A robot's turret must turn 180° each way and be stopped 1° later. A screw head under the turret pushes this block along a slot in the base until a crushable buffer meets the slot's end. Sizes are in mm from the turning axis and above the foot.

- Slot: 217.7 to 246.3 from the axis, floor at 141, 107.6 long each way from its middle. The base's top is at 164.
- The slot's inner lip is 149 high.
- Screw head: 24 across, on radius 204, from 151 up to 167.
- Buffers: one at each end, 20 across and 56 long, each on an M6 screw, 228 from the axis and 153 high.
- A 6 mm gauge pin passes down through the block's middle, 228 from the axis.
- Crash force: 40 kN, while the buffer shortens by up to 35.
- Oily dust. 300 a year.

The block has to reach over the lip to meet the screw head, so it is a body with a nose. Milling from heat-treated 42CrMo4 bar gives the strength with no hardening afterwards; it is then blackened.

Half the slot holds half the body, a buffer and the travel. The travel is half the nose, half the head and 3.6 mm for the last degree. That leaves 72 mm for body and nose together: 48 and 24.

The nose is 12 mm thick and clears the lip by 2 mm. Late in a crash the head bears about 13 mm beyond the end of the 5 mm root fillet: 40,000 × 13 / (12 × 24²/6) = 450 MPa, which this steel bears when heat-treated.

The body is 28 mm wide, with 0.3 mm of play on each side. An 8 mm hole lets the gauge pin through freely.

CAD program (FreeCAD, mm):

```python
"""Stop slide."""

import math
import FreeCAD as App
import Part
from FreeCAD import Vector

PITCH = 1  # M6
TAP_DRILL = 5
POINT = math.tan(math.radians(20))  # a 140 degree drill's point, for each mm of radius

SWIVEL_BUFFER_D = 20
BUFFER_SCREW = 6
SLIDE_X = (-246, -218)
SLIDE_Z = (141, 163)
SLIDE_L = 48
NOSE_X = -192
NOSE_Z = 151
NOSE_W = 24
ROOT_R = 5
TIP_R = 2
SWIVEL_ZERO = (-228, 0)
ZERO_PIN = 6


def tapped(point, way, depth):
    """An M6 hole from point along way, with the tap drill's run-out and point."""
    r = TAP_DRILL / 2
    drilled = depth + 3 * PITCH
    thread = Part.makeCylinder(BUFFER_SCREW / 2, depth, point, way)
    core = Part.makeCylinder(r, drilled, point, way)
    tip = Part.makeCone(r, 0, r * POINT, point + way * drilled, way)
    return thread.fuse(core).fuse(tip)


def nose_outline():
    x, y, z = SLIDE_X[1], NOSE_W / 2, NOSE_Z
    c = math.cos(math.radians(45))
    root_x, root_y = x + ROOT_R, y + ROOT_R
    tip_x, tip_y = NOSE_X - TIP_R, y - TIP_R
    # root start, middle, end, then tip start, middle, end
    upper = [
        Vector(x, root_y, z),
        Vector(root_x - ROOT_R * c, root_y - ROOT_R * c, z),
        Vector(root_x, y, z),
        Vector(tip_x, y, z),
        Vector(tip_x + TIP_R * c, tip_y + TIP_R * c, z),
        Vector(NOSE_X, tip_y, z),
    ]
    lower = [Vector(p.x, -p.y, p.z) for p in reversed(upper)]
    edges = []
    for half, following in ((upper, lower), (lower, upper)):
        edges += [
            Part.Arc(half[0], half[1], half[2]).toShape(),
            Part.LineSegment(half[2], half[3]).toShape(),
            Part.Arc(half[3], half[4], half[5]).toShape(),
            Part.LineSegment(half[5], following[0]).toShape(),
        ]
    return Part.Face(Part.Wire(edges))


slide = Part.makeBox(SLIDE_X[1] - SLIDE_X[0], SLIDE_L, SLIDE_Z[1] - SLIDE_Z[0],
                     Vector(SLIDE_X[0], -SLIDE_L / 2, SLIDE_Z[0]))
# the nose reaches over the lip
nose = nose_outline().extrude(Vector(0, 0, SLIDE_Z[1] - NOSE_Z))
slide = slide.fuse(nose).removeSplitter()

slide = slide.cut(Part.makeCylinder((ZERO_PIN + 2) / 2, SLIDE_Z[1] - SLIDE_Z[0],
                                    Vector(SWIVEL_ZERO[0], SWIVEL_ZERO[1], SLIDE_Z[0])))
for side in (1, -1):
    seat = Vector(SLIDE_X[1] - SWIVEL_BUFFER_D / 2, side * SLIDE_L / 2, SLIDE_Z[1] - SWIVEL_BUFFER_D / 2)
    slide = slide.cut(tapped(seat, Vector(0, -side, 0), 11))

result = slide.removeSplitter()
Part.show(result)
```
